Each driven wheel of a small tracked robot turns on two sealed 6002 bearings (15 × 32 × 9 mm) on a fixed 15 mm axle. Something must keep their inner rings apart.

- The bearings' outer rings sit against shoulders in the wheel hub, 33 mm apart.
- Collars on the axle close the stack from both ends, through the inner rings.
- An inner ring's face reaches out to about 20.4 mm diameter; beyond it lies the seal.
- The hub turns around this part with a bore of 29 mm.
- Side load when the robot skids round: up to about 240 N.
- It slides onto the axle by hand.

Length is the size that matters. At 33 mm the spacer equals the distance between the hub's shoulders. The collars then clamp inner rings and spacer into one solid stack, and the balls carry no preload. A shorter spacer would let the collars squeeze the bearings.

The outside is 20 mm, just less than the inner ring's face, so it touches neither seal nor outer ring and stays 4.5 mm clear of the turning hub. The 15.5 mm bore slides over the axle without needing a fit.

The ring's section is 125 mm², so 240 N makes about 2 MPa. Strength therefore does not choose the material. 6061 bar is light and turns quickly; the ends are faced to length, and the outer edges are broken by 0.3 mm.

The part in build123d (millimetres):

```python
"""Front spacer."""

from build123d import *

WHEEL_W = 38
HUB_PROUD = 2
HUB_FLANGE_T = 8
HUB_PILOT_L = 3
HUB_SEAT_L = 9
HUB_L = HUB_PILOT_L + HUB_FLANGE_T + WHEEL_W + HUB_PROUD
AXLE_D = 15


def rims(part, *circles):
    """The round edges about the z axis with these (diameter, z)."""
    return [e for e in part.edges().filter_by(GeomType.CIRCLE)
            if any(abs(e.radius - d / 2) < 1e-4 and (e.arc_center - Vector(0, 0, z)).length < 1e-4 for d, z in circles)]


def stepped(steps, bore=0, start=0):
    """Half section of a turned piece from its (diameter, length) steps along z."""
    corners, z = [(bore / 2, start)], start
    for diameter, length in steps:
        corners += [(diameter / 2, z), (diameter / 2, z + length)]
        z += length
    with BuildSketch(Plane.XZ) as section:
        Polygon(*corners, (bore / 2, z), align=None)
    return section.sketch


outside = 20
bore = AXLE_D + 0.5
length = HUB_L - 2 * HUB_SEAT_L

with BuildPart() as tube:
    revolve(stepped([(outside, length)], bore))
    chamfer(rims(tube, (outside, 0), (outside, length)), 0.3)

result = tube.part
```
